Design the cover that closes the underside of a palm-sized quadcopter and seats its lower electronics. Datum: floor, midway between the rotors; z up, nose toward -y; mm.

- Frame underside at z 16, 28.4 wide, its tail at y 48; a slot 20.5 wide for the nose camera runs forward from y -22.2. Screws, 1.4 x 4, at (±11.7, -13.5) and (±11.7, 27); two more must be reached through the cover at (±7.4, -19.9).
- Video board 15 x 28 x 0.8, 1 W, centred at (0, 7.5); 1.8 hole at (5.5, -4.5), slot at (5.5, 7.5).
- Downward camera 6 x 6 x 2.4 with 3.6 lens barrel, at (0, -11).
- Obstacle sensors 6 x 3.5, 7.5 tall, optics in the lowest 3: at (±10.4, 0) facing outward, at (0, -18.1) facing forward. Beams 20 degrees. The nose camera swings down to z 13.9 at y -38.5.
- The frame's keepers end at z 13.45 over board and sensors, 15.05 over the camera.
- A 9 wide battery spring runs from y 31 out past the tail, where its underside is at z 14.75 and dips 1.
- Stay above z 4. 1 m drops; 200,000 a year.

The cover is a shallow tray that may land on a hard floor, so it is moulded in impact polypropylene, 0.75 mm thick.

The keepers fix the seat heights. The board rests at z 12.6 on bosses, with two 1.6 mm pegs in its hole and slot; the slot lets the peg spacing vary. Four long vents under it let out its 1 W. The downward camera's barrel is a light press fit in a collar.

The sensors stand in blisters with 0.9 mm walls, their seats at z 5.9 and their undersides at z 5.0. The front beam starts at about z 7.4 and spreads upward by about 3 mm before it reaches y -38.5, so it passes under the swinging camera. Each window is open to the pocket above, so the core can form it without a slide.

The tail wall is notched down to z 13.6. The battery spring can dip its 1 mm there and is stopped soon after. Screw heads lie in wells, and two open wells lead to the frame's other screws.

The model, in FreeCAD:

```python
"""Belly cover. The tray under the frame, whose front edge is the chin."""

import math
import FreeCAD as App
import Part
from FreeCAD import Vector

SEAM_Z = 26.8
PP_WALL = 0.75
BLISTER_WALL = 0.9
DRAFT = 0.6
PRESS, LIGHT_PRESS = 0.08, 0.04  # interference of large and of small press fits
HULL_X, CREASE_X, CREASE_R, CREASE_TAPER, FLANK_X, FLANK_DRAFT = 14.5, 11.7, 1.5, 0.014, 14.9, 1.5
HULL_ROWS = [
    ((-26, 11), (-24, 12.2), (-22, 15.2)),  # belly
    ((-38, 12.2), (-35, 14.8), (-33, 17.2)),
    ((-46, 17.5), (-43.2, 19.4), (-41, 21)),
    ((-49.2, 24), (-47.4, 24.4), (-44.8, 25)),
    ((-49.8, 29), (-48.4, 29), (-45.6, 29)),  # nose
    ((-48, 34), (-46.4, 33.4), (-43.8, 31.2)),
    ((-40, 38.8), (-39, 37.4), (-38, 32.4)),
    ((-25, 40.5), (-25, 39.1), (-25, 32.8)),
    ((-1, 40.6), (-1, 39.2), (-1, 31.8)),
    ((22, 39.1), (22, 37.3), (22, 30.4)),
    ((38, 37), (37, 34.4), (36, 29.8)),
    ((46.5, 33), (45, 31.2), (44, 28.8)),
    ((50, 26.8), (48.4, 26.8), (46.4, 26.4)),  # tail
    ((48.6, 19), (46.6, 19.6), (44.6, 20.6)),
    ((46.3, 12.7), (42.8, 14), (40, 16.6)),
    ((32, 11), (31, 12.2), (30, 15.2)),
]
FLOOR_Z, CHIN_Y = 16, -35  # the belly cover's seam
SLOT_X = 10
BULKHEAD_Y = -22.5
CLEAR_D = 1.6
HEAD_ROOM_D = 2.9
WELL_D = HEAD_ROOM_D + 2 * PP_WALL
NOSE_SCREW = (7.4, -19.9)
PILLAR_X = 11.7
PILLAR_YS = (-13.5, 27)
PEG_D = 1.6
TAIL_Y = 50
LATCH_W = 9
LATCH_ROOT = 31
LATCH_STOP_Z = 13.6
VIDEO_L = 28
VIDEO_Y = 7.5
VIDEO_Z = 12.6
VIDEO_PEGS = ((5.5, 0), (5.5, -12))
FLOW_Y = -11
FLOW_Z = 12.6
FLOW_LENS_D = 3.6
SENSOR_W = 6
SENSOR_L = 3.5
SENSOR_H = 3
SENSOR_Z = 5.9
CARRIER_H = 7.5
SENSORS = {"left sensor": (10.4, 0, 90), "right sensor": (-10.4, 0, -90), "front sensor": (0, -18.1, 0)}
SIDES = (1, -1)
NOSE_SCREWS = [(side * NOSE_SCREW[0], NOSE_SCREW[1]) for side in SIDES]
PILLARS = [(side * PILLAR_X, y) for y in PILLAR_YS for side in SIDES]


def slope(degrees):
    return math.tan(math.radians(degrees))


def pin(spot, d, root, tip, draft=DRAFT):
    """A round boss or core pin that rises along z at spot, d across at its tip."""
    length = tip - root
    return Part.makeCone(d / 2 + length * slope(draft), d / 2, length, Vector(*spot, root))


def rounded_outline(xs, ys, z, grow, radius):
    """A rectangle with round corners that spans xs and ys, grown on all sides."""
    (x0, x1), (y0, y1) = xs, ys
    corners = [
        (x1 - radius, y1 - radius, 0),
        (x0 + radius, y1 - radius, 90),
        (x0 + radius, y0 + radius, 180),
        (x1 - radius, y0 + radius, 270),
    ]
    arcs = [Part.makeCircle(radius + grow, Vector(x, y, z), Vector(0, 0, 1), a, a + 90) for x, y, a in corners]
    edges = []
    for arc, following in zip(arcs, arcs[1:] + arcs[:1]):
        edges += [arc, Part.makeLine(arc.Vertexes[-1].Point, following.Vertexes[0].Point)]
    return Part.Wire(edges)


def pad(xs, ys, root, tip, radius=0.0, draft=DRAFT):
    """A rib, pad or pocket along z that spans xs and ys at its tip."""
    grow = abs(tip - root) * slope(draft)
    (bottom, low), (top, high) = sorted([(root, grow), (tip, 0.0)])
    if radius:
        outlines = [rounded_outline(xs, ys, bottom, low, radius), rounded_outline(xs, ys, top, high, radius)]
        return Part.makeLoft(outlines, True, True)
    (x0, x1), (y0, y1) = xs, ys
    # a wedge narrows along y, so it is turned up to z
    wedge = Part.makeWedge(
        x0 - low, bottom, -y1 - low, -y1 - high, x0 - high,
        x1 + low, top, -y0 + low, -y0 + high, x1 + high,
    )
    wedge.rotate(Vector(0, 0, 0), Vector(1, 0, 0), 90)
    return wedge


def about(middle, size):
    return middle - size / 2, middle + size / 2


def spline(spots, tangent, run):
    """The cubic spline that meets spots at the parameters run, with tangent as its derivative at both ends."""
    first = spots[0] + tangent * ((run[1] - run[0]) / 3)
    last = spots[-1] - tangent * ((run[-1] - run[-2]) / 3)
    poles = [spots[0], first, *spots[1:-1], last, spots[-1]]
    curve = Part.BSplineCurve()
    curve.buildFromPolesMultsKnots(poles, [4] + [1] * (len(run) - 2) + [4], run, False, 3)
    for _ in range(200):  # move the inner poles until the curve passes through the spots
        gaps = [spot - curve.value(t) for spot, t in zip(spots[1:-1], run[1:-1])]
        for i, gap in enumerate(gaps, 3):
            curve.setPole(i, curve.getPole(i) + gap)
    return curve.toShape()


def hull_section(column, x, taper, inset):
    """One closed side profile of the fuselage, moved inward by inset."""
    run = [0.0]
    for a, b in zip(HULL_ROWS, HULL_ROWS[1:]):
        run.append(run[-1] + math.dist(a[1], b[1]))
    spots = [Vector(0, *row[column]) for row in HULL_ROWS]
    outer = spline(spots, Vector(0, -1, 0), run)
    spots = [p + outer.tangentAt(t).cross(Vector(inset, 0, 0)) for p, t in zip(spots, run)]
    spots = [p + Vector(x - taper * p.y, 0, 0) for p in spots]
    skin = spline(spots, Vector(taper, -1, 0), run)
    return Part.Wire([skin, Part.makeLine(spots[-1], spots[0])])


def hull(wall=0.0):
    """The fuselage's skin, or the room that lies wall inside it: a crowned middle, chamfered shoulders, drafted flanks."""
    spine = hull_section(0, 0, 0, wall)
    creases = [hull_section(1, side * (CREASE_X - 0.7 * wall), side * CREASE_TAPER, wall) for side in SIDES]
    flanks = [hull_section(2, side * (FLANK_X - 0.7 * wall), 0, wall) for side in SIDES]
    half, lean = HULL_X - wall, 20 * slope(FLANK_DRAFT)
    flank = [(half - lean, SEAM_Z - 20), (half, SEAM_Z), (half - lean, SEAM_Z + 20)]
    body = Part.makeLoft([creases[0], spine, creases[1]], True, False)
    body = body.fuse([Part.makeLoft(list(pair), True, True) for pair in zip(creases, flanks)])
    if not wall:
        body = body.makeFillet(CREASE_R, [e for e in body.Edges if abs(abs(e.CenterOfMass.x) - CREASE_X) < 1])
    points = [Vector(x, -60, z) for x, z in flank + [(-x, z) for x, z in flank[::-1]]]
    between = Part.Face(Part.makePolygon(points + points[:1])).extrude(Vector(0, 120, 0))
    return body.common(between)


def at_sensors(shape):
    """Copies of the shape at the places of the obstacle sensors."""
    places = [App.Placement(Vector(x, y, SENSOR_Z), App.Rotation(Vector(0, 0, 1), angle)) for x, y, angle in SENSORS.values()]
    return [shape.transformed(place.toMatrix()) for place in places]


def sensor_blister():
    """The housing of an obstacle sensor under the belly; the sensor looks along -y."""
    blister = pad(about(0, SENSOR_W + 2 * BLISTER_WALL), about(0, SENSOR_L + 2 * BLISTER_WALL), 14.5 - SENSOR_Z, -BLISTER_WALL, 1)
    return blister.makeFillet(0.6, [e for e in blister.Edges if e.BoundBox.ZMax < -BLISTER_WALL + 0.1])


def sensor_pocket():
    """The seat of an obstacle sensor, which is open upward, and the window that it looks through."""
    width, length = SENSOR_W - PRESS, SENSOR_L - PRESS
    seat = Part.makeBox(width, length, SENSOR_H, Vector(-width / 2, -length / 2, 0))
    entry = pad(about(0, SENSOR_W), about(0, SENSOR_L), CARRIER_H + 1, SENSOR_H - 0.5, draft=1)
    window = pad(about(0, SENSOR_W - 1.4), (-SENSOR_L / 2 - BLISTER_WALL - 0.05, 0), FLOOR_Z + 1 - SENSOR_Z, 0, draft=3)
    return seat.fuse([entry, window]).removeSplitter()


def latch_notch():
    """Room for the battery's detent to bend down; its floor stops the leaf."""
    return pad(about(0, LATCH_W + 1.2), (LATCH_ROOT, TAIL_Y), FLOOR_Z + 1, LATCH_STOP_Z, draft=4)


def belly_vents():
    r = 1.2 / 2
    y0, y1 = VIDEO_Y + 2 - 9 + r, VIDEO_Y + 2 + 9 - r
    vents = []
    for i in range(4):
        x = (i - 1.5) * 2.4
        outline = Part.Wire([
            Part.makeLine(Vector(x + r, y0, 8), Vector(x + r, y1, 8)),
            Part.Arc(Vector(x + r, y1, 8), Vector(x, y1 + r, 8), Vector(x - r, y1, 8)).toShape(),
            Part.makeLine(Vector(x - r, y1, 8), Vector(x - r, y0, 8)),
            Part.Arc(Vector(x - r, y0, 8), Vector(x, y0 - r, 8), Vector(x + r, y0, 8)).toShape(),
        ])
        vents.append(Part.Face(outline).extrude(Vector(0, 0, VIDEO_Z - 8.2)))
    return vents


def peg(length):
    """A locating peg with a lead-in."""
    part = Part.makeCylinder(PEG_D / 2, length)
    return part.makeChamfer(0.3, [e for e in part.Edges if e.CenterOfMass.z > length - 0.01])


video_bosses = [(side * x, y + VIDEO_Y) for side in SIDES for x, y in (*VIDEO_PEGS, (VIDEO_PEGS[0][0], VIDEO_L / 2 - 2))]
room = hull(PP_WALL)
room = room.cut(pad((-20, 20), (BULKHEAD_Y + 0.3, BULKHEAD_Y + 0.3 + PP_WALL), 9, FLOOR_Z + 1))
room = room.cut(pin((0, FLOW_Y), FLOW_LENS_D + 2 * PP_WALL, 9, FLOW_Z))
room = room.cut([pin(spot, PEG_D + 0.8, 9, VIDEO_Z) for spot in video_bosses])
room = room.cut([pin(spot, WELL_D + 0.1, 9, FLOOR_Z + 1) for spot in PILLARS + NOSE_SCREWS])

cover = hull().common(Part.makeBox(40, 120, FLOOR_Z, Vector(-20, -60, 0)))
cover = cover.fuse(at_sensors(sensor_blister()))
cover = cover.cut(room)
cover = cover.cut(pad(about(0, 2 * SLOT_X + 0.6), (-60, CHIN_Y), 8, FLOOR_Z + 1, 2))
cover = cover.cut(latch_notch())
cover = cover.cut(at_sensors(sensor_pocket()))
cover = cover.cut(belly_vents())
cover = cover.cut(Part.makeCylinder((FLOW_LENS_D - LIGHT_PRESS) / 2, 4, Vector(0, FLOW_Y, FLOW_Z + 0.1 - 4)))
cover = cover.fuse([peg(1.6).translated(Vector(x, y + VIDEO_Y, VIDEO_Z)) for x, y in VIDEO_PEGS])
cover = cover.cut([pin(spot, HEAD_ROOM_D, 9, FLOOR_Z - PP_WALL) for spot in PILLARS])
cover = cover.cut([pin(spot, CLEAR_D, FLOOR_Z - 2, FLOOR_Z + 1) for spot in PILLARS])
cover = cover.cut([pin(spot, HEAD_ROOM_D + 0.1, 9, FLOOR_Z + 1) for spot in NOSE_SCREWS])

result = cover.removeSplitter()
Part.show(result)
```
